- 2,000 a year of the upper half of a packing that holds a circuit board inside a pump's steel case, without screws through the board, and protects it from knocks.
- Datum: x from the instrument's rear edge, y from its mid-plane, z from the board's underside, where the halves meet.
- Case: rear wall at x 6, sides at y ±155.5, lid at z 55.4. Screw tips reach 4.4 mm inward at x 120 and 300, z 35, on both sides.
- Board: 1.6 mm thick, x 7 to 90, y ±145, with sockets through the rear wall. Air slots over it lie at z 25 to 40.
- Leads: run forward from the board within y ±87, up to z 21.
- Lower half: two pegs, 7 mm across and 6 mm high, at x 130, y ±110.
- Keep free: motor and drive from x 165 forward, y -116 to -13, up to z 31; a valve from x 294 forward, y 76 to 124, up to z 25; and the front panel from x 331.
- The board must be lifted out for repair.

Expanded polypropylene, steam-moulded, suits a part that must locate, cushion and weigh little. The block fills the height from the board's underside to the lid, 55.4 mm, so the closed lid holds it down.

A recess 1.6 mm deep takes the board. Above it the cavity is about 2 mm smaller on each side, so a foam ledge holds the board by its edges and touches no component. That cavity is 42 mm high and open at the rear, which puts the air slots over the board.

A channel 24 mm high and 180 mm wide lets the leads run forward. Two bays go right through the block, so it lifts off past the fitted drive and valve. They also open toward the front. Pockets 14 mm wide and 6 mm deep clear the screw tips.

Two holes fit the lower half's pegs. The deep walls have draft for release.

The part in CadQuery (millimetres):

```python
"""Pump upper foam."""

import cadquery as cq

MID = 142
TALL = 202
PUMP = MID + TALL
WALL = 2.5
DRAFT = 1
SHEET = 1
CASE_X = (5, 405)
CASE_HALF = 156.5
REAR = CASE_X[0] + SHEET
INSIDE = CASE_HALF - SHEET
LID_EARS = (120, 300)
SOCKET_DROP = 51
SOCKET_RISE = 6.3
BOARD = 1.6
MAIN_BOARD_X, MAIN_BOARD_HALF = (7, 90), 145
PANELS = {"thermostat": (392, 70, 56), "pump": (345, 136, 110), "degasser": (345, 76, 50)}  # front panel: x, top, upper screw
PUMP_MODULE = 0.7
FAST_TEETH = 24
SLOW_TEETH = 48
PISTON_HALF = PUMP_MODULE * (FAST_TEETH + SLOW_TEETH) / 4
PURGE = (-63, 82)  # the purge knob stands through the front pane
PUMP_AT = (351, PURGE[0] + PISTON_HALF, PUMP + PURGE[1])


def block(x, y, height, draft=0):
    """A box from z = 0 over the ranges x and y, narrowing upwards by the draft."""
    return (
        cq.Workplane("XY", origin=((x[0] + x[1]) / 2, (y[0] + y[1]) / 2, 0))
        .rect(x[1] - x[0], y[1] - y[0])
        .extrude(height, taper=draft)
    )


def pad(at, size, height, r):
    """A drafted block with rounded corners, size across at z = 0."""
    profile = cq.Sketch().rect(*size).vertices().fillet(r)
    return cq.Workplane("XY", origin=(at[0], at[1], 0)).placeSketch(profile).extrude(height, taper=DRAFT)


FOAM_HALF = INSIDE - 0.2
PUMP_FOAM = PANELS["pump"][0] - 14

length = PUMP_FOAM

top = SOCKET_DROP + SOCKET_RISE + BOARD - WALL - SHEET
foam = block((REAR + 0.2, length), (-FOAM_HALF + 1, FOAM_HALF - 1), top, draft=0.6)

# What both halves leave free: the pump's drive and valves, and the tips of the lid's screws.
foam = foam.cut(pad((265, PUMP_AT[1] - 2), (230, 136), top, r=5))
foam = foam.cut(pad((320, 62), (110, 146), top, r=5))
for x in LID_EARS:
    for y in (-INSIDE, INSIDE):
        foam = foam.cut(pad((x, y), (14, 14), top, r=3))

foam = foam.cut(block((-10, MAIN_BOARD_X[1] + 0.5), (-MAIN_BOARD_HALF - 0.5, MAIN_BOARD_HALF + 0.5), BOARD))
foam = foam.cut(block((-10, MAIN_BOARD_X[1] - 2), (-MAIN_BOARD_HALF + 1.5, MAIN_BOARD_HALF - 1.5), 42, draft=DRAFT))
foam = foam.cut(block((80, min(length + 10, 280)), (-90, 90), 24, draft=DRAFT))  # cables

# Ahead of where the board is set down before its sockets slide through the rear wall.
pegs = cq.Workplane("XY").pushPoints([(130, -110), (130, 110)]).circle(7 / 2).extrude(6, taper=5)
foam = foam.cut(pegs)

result = foam
```
